Job: close the space between a cable's inner sheath and the bore of an explosion-proof gland, with no nut to squeeze it. Measure from the front face of the metal nose that carries the seal.

- Nose: 33 mm across in front, barb 34 mm, barb's back at 2.5 mm behind; then a groove 32.5 mm across as far as 5.9 mm behind.
- Gland bore: 38 mm, up to 15.1 mm ahead, then narrowing to 30.5 mm at 20.5 mm ahead.
- Backing metal ahead of the nose slopes at 55° from square, 32.4 mm across at the nose and smaller forward. It is a loose bush bored 25.5 mm, left out for sheaths over 25 mm; the nose, bored 30.5 mm, then backs the seal.
- Sheaths from 21 to 30 mm, pushed through from behind.
- 30 bar from the front; water at 2 m depth from behind.
- -65 to +130 °C.
- Snapped on and off by hand.
- 5,000 a year.

No nut squeezes this seal, so it has to grip by its own stretch and by pressure. The lip is 19.5 mm in bore: 8% stretch on the smallest sheath and 54% on the largest. That range, and -65 °C, call for a low-temperature silicone, compression moulded.

The lip is 6.5 mm long, with a wall growing from 1 to 1.8 mm. Pressure from the front presses it onto the sheath. Behind it a diaphragm slopes at 55° to lie on the backing metal, and thickens toward the nose. It has to bridge the gap between metal and sheath: 2.25 mm round a 21 mm sheath, and 2.75 mm round one just over 25 mm, where only the nose backs it. That last case is the one to test at 30 bar.

A bead 3 mm long snaps behind the barb into the groove. It is 37.5 mm across and enters the bore freely. Only a narrow rib, 39 mm across, touches the bore: 3.25 mm of rubber goes into 2.75, a squeeze of 15%, which keeps the push at fitting low.

Water resistance from behind rests on lip tension alone. I expect about 0.3 bar on the smallest sheath, to be tested. A tacky sheath should be wetted.

CAD program (CadQuery, mm):

```python
"""Inner seal. z = 0 is the lip's front edge and z runs to the rear; the metal nose's front face lies at NOSE_Z, 16.1 mm."""

from math import radians, tan
import cadquery as cq

EDGE = 0.3
SEAT_ANGLE = 55  # from the square: the diaphragm and the metal that backs it
BARB_D = 34
BARB_L = 2.5
GROOVE_D = 32.5
NOSE_D = 33
LIP_D, LIP_L = 19.5, 6.5
TIP_WALL, LIP_WALL, ROOT_L = 1, 1.8, 3  # the wall thickens toward the metal nose
SKIRT_D, BEAD_D, BEAD_L = 36.5, 37.5, 3  # over the nose's barb and in its groove; both enter the gland bore freely
RIB_D, RIB_L, RIB_FLANK = 39, 1.5, 0.6  # squeezed 15% in the gland bore; the bead backs it and keeps it off the groove's edge


def rise(small, large, angle=SEAT_ANGLE):
    """Length along the axis of a sloping face between two diameters."""
    return (large - small) / 2 * tan(radians(angle))


NOSE_Z, ROOT_Z = LIP_L + rise(LIP_D, NOSE_D), LIP_L + rise(LIP_D, BARB_D)  # on the inner seal
BEAD_Z = NOSE_Z + BARB_L
INNER_SEAL_L = BEAD_Z + BEAD_L
INNER_SEAL_OUTSIDE = [(LIP_D + 2 * TIP_WALL, 0), (LIP_D + 2 * LIP_WALL, LIP_L - 2 * EDGE), (SKIRT_D, ROOT_Z - ROOT_L), (SKIRT_D, BEAD_Z),
                      (RIB_D, BEAD_Z + RIB_FLANK), (RIB_D, BEAD_Z + RIB_L - RIB_FLANK), (BEAD_D, BEAD_Z + RIB_L), (BEAD_D, INNER_SEAL_L)]
INNER_SEAL_INSIDE = [(LIP_D, 0), (LIP_D, LIP_L), (BARB_D, ROOT_Z), (BARB_D, BEAD_Z), (GROOVE_D + 2 * EDGE, BEAD_Z),
                     (GROOVE_D, BEAD_Z + EDGE), (GROOVE_D, INNER_SEAL_L - EDGE), (GROOVE_D + 2 * EDGE, INNER_SEAL_L)]

result = (
    cq.Workplane("XZ")
    .polyline([(d / 2, z) for d, z in INNER_SEAL_OUTSIDE + INNER_SEAL_INSIDE[::-1]])
    .close()
    .revolve(360, (0, 0, 0), (0, 1, 0))
)
```
